- One common shelf for every circuit board in a craft's two round hulls; fifteen a year.
- It spans two rings whose facing sides are 192 mm apart. Each ring has two 3.4 mm holes, 60 mm apart, on a level line. That line is the height datum; lengths run from mid-span.
- Four 8 mm rods run past, two on each side. The upper pair's undersides are 13 mm above the datum, centred 44 mm off the middle.
- At the level of those undersides the hull is about 121 mm wide.
- Boards stand on M3 standoffs, 8 mm high. Small boards use positions ±70 and ±10 mm along by ±31 mm across. The computer uses 154.8 x 104.8 mm. Its board is 115 mm wide and can't pass between the upper rods, so its shelf goes on a second, like pair of holes in each ring, 44 mm below the first; there the upper rods' undersides are 57 mm above the holes.
- Heaviest load: a 2.65 kg battery just beneath, which rests on the shelf if the craft is turned over.
- Dry air, but the screws are driven from beyond the rings.

All the hole patterns go into one sheet, so a single part serves every board. It is 1.5 mm 5052, cut by laser and folded twice.

The top lies 12 mm above the ring holes; on the upper holes that is 1 mm under the rods. At that height 116 mm of width leaves 3 mm to the hull on each side. On the lower holes the top is 57 - 12 = 45 mm under the rods, so the computer's board lies clear below them.

Each end has a flange 80 mm wide and 19 mm deep, folded down so that the outer faces are 192 mm apart. Clinch nuts in 4.2 mm holes take M3 screws from the far side of the ring, where a driver can reach. The sheet itself is only 184 mm long, so its corners stay 4 mm off the rings.

Standoffs press into holes of the same size. Two windows of 52 × 48 mm take out about a quarter of the sheet between them. The battery's 26 N bends what is left beside them to about 26 × 184 / 8 / 25.5 = 23 MPa.

CAD program (CadQuery, mm):

```python
"""Deck. z = 0 is the top of the sheet, 12 mm above the line of the ring holes; x runs along the hull from mid-span."""

import cadquery as cq

BAR_SCREW_PITCH = 60
BAY_LEN = 192
SHEET_T, SHEET_BEND = 1.5, 1.5
DECK_W, DECK_LEN, FLANGE_W, FLANGE_H, NUT_DOWN, SHEET_CORNER = 116, 184, 80, 19, 12, 3
DECK_WINDOW, DECK_WINDOW_PITCH, CLINCH_D = (52, 48, 6), 76, 4.2
BOARD_END_X, BOARD_MID_X, BOARD_HOLE_Y = 70, 10, 31
EPIC_PITCH = (154.8, 104.8)


def grid_of(along, across):
    return [(i * along / 2, k * across / 2) for i in (-1, 1) for k in (-1, 1)]


def flange(root, reach, width, height):
    """A flange on a sheet whose outer face is z = 0: it runs on from x = root, and folds down with its outer face at x = reach."""
    outer = SHEET_BEND + SHEET_T
    return (
        cq.Workplane("XZ")
        .moveTo(root, 0)
        .lineTo(reach - outer, 0)
        .tangentArcPoint((reach, -outer), relative=False)
        .lineTo(reach, -height)
        .lineTo(reach - SHEET_T, -height)
        .lineTo(reach - SHEET_T, -outer)
        .tangentArcPoint((reach - outer, -SHEET_T), relative=False)
        .lineTo(root, -SHEET_T)
        .close()
        .extrude(width / 2, both=True)
        .faces("<Z")
        .edges("|X")
        .fillet(SHEET_CORNER)
    )


DECK_HOLES = grid_of(2 * BOARD_END_X, 2 * BOARD_HOLE_Y) + grid_of(2 * BOARD_MID_X, 2 * BOARD_HOLE_Y) + grid_of(*EPIC_PITCH)

window_len, window_w, window_corner = DECK_WINDOW
windows = (
    cq.Workplane("XY")
    .rarray(DECK_WINDOW_PITCH, 1, 2, 1)
    .rect(window_len, window_w)
    .extrude(-SHEET_T)
    .edges("|Z")
    .fillet(window_corner)
)
deck_holes = cq.Workplane("XY").pushPoints(DECK_HOLES).circle(CLINCH_D / 2).extrude(-SHEET_T)
nut_holes = (
    cq.Workplane("YZ", origin=(0, 0, -NUT_DOWN))
    .rarray(BAR_SCREW_PITCH, 1, 2, 1)
    .circle(CLINCH_D / 2)
    .extrude(BAY_LEN / 2, both=True)
)
end_flange = flange(DECK_LEN / 2 - SHEET_CORNER, BAY_LEN / 2, FLANGE_W, FLANGE_H)

deck = (
    cq.Workplane("XY")
    .rect(DECK_LEN, DECK_W)
    .extrude(-SHEET_T)
    .edges("|Z")
    .fillet(SHEET_CORNER)
    .cut(windows)
    .cut(deck_holes)
    .union(end_flange)
    .union(end_flange.rotate((0, 0, 0), (0, 0, 1), 180))
    .cut(nut_holes)
)

result = deck
```
